Each control surface of an indoor model aeroplane is moved by a rod that hooks into a small lever. One pattern must serve all three surfaces. Datum: on the surface's face, directly above or on the hinge line; x aft, y up, in mm.
- The rod's hook turns in a hole at (0, 15.5). It is 0.8 wire with a straight pin 2 long between bends of 1.6 centreline radius.
- The surfaces are 6 mm foam. On one of them a bevel removes the face as far as x 5.8.
- The rod pushes and pulls with up to 3.1 N, through 35° of travel each way.
- The rod arrives about 5° out of the lever's plane.
- Sixty a year.

Polycarbonate, 1.5 mm thick, is tough enough for knocks. It is milled to outline from sheet, as a laser chars it and can set it alight. A 1 mm cutter leaves a 0.5 mm radius in the one inner corner, at the tab's front, and the soft foam gives way to that. The hole sits in a round lobe of 3 mm radius that overhangs the hinge line. The toe touches the foam only from x 6.5, so the same part also clears the bevelled surface.

At full travel the rod also lifts the lever off the face, so its moment about the middle of the tab, at (19, -2.75), can reach 3.1 × (18.25 × cos 35° + 19 × sin 35°) = 80 N·mm. The tab, 20 mm long and 5.5 mm deep, spreads it into the foam without coming out of the far side.

The hole is drilled to 0.9 mm for little play and countersunk to 2.2 mm on one side. That leaves 0.85 mm of straight bore, so the hook's bend can pass through and the wire can still sit at its slight angle.

The part in build123d (millimetres):

```python
"""Horn. x runs aft from the hinge line, y up from the foam; the hole lies over the hinge."""

from build123d import *

HORN_T, HORN_H, HORN_LOBE, HORN_HOLE = 1.5, 15.5, 3, 0.9
HORN_SINK = 2.2  # the countersink shortens the hole, so that the wire's bend passes it
HORN_TOE, HORN_HEEL, HORN_TAB_AT, HORN_TAB_L, HORN_TAB_H = 6.5, 29, 19, 20, 5.5  # the tab is glued in a slit

with BuildPart() as horn:
    with BuildSketch():
        with BuildLine():
            lobe = CenterArc((0, HORN_H), HORN_LOBE, 65, 150)
            Polyline(lobe @ 1, (HORN_TOE, 0), (HORN_HEEL, 0), (HORN_HEEL, 2), lobe @ 0)
        make_face()
        with Locations((HORN_TAB_AT, 0)):
            Rectangle(HORN_TAB_L, HORN_TAB_H, align=(Align.CENTER, Align.MAX))
    extrude(amount=HORN_T / 2, both=True)
    with Locations((0, HORN_H, HORN_T / 2)):
        CounterSinkHole(HORN_HOLE / 2, HORN_SINK / 2, counter_sink_angle=90)

result = horn.part
```
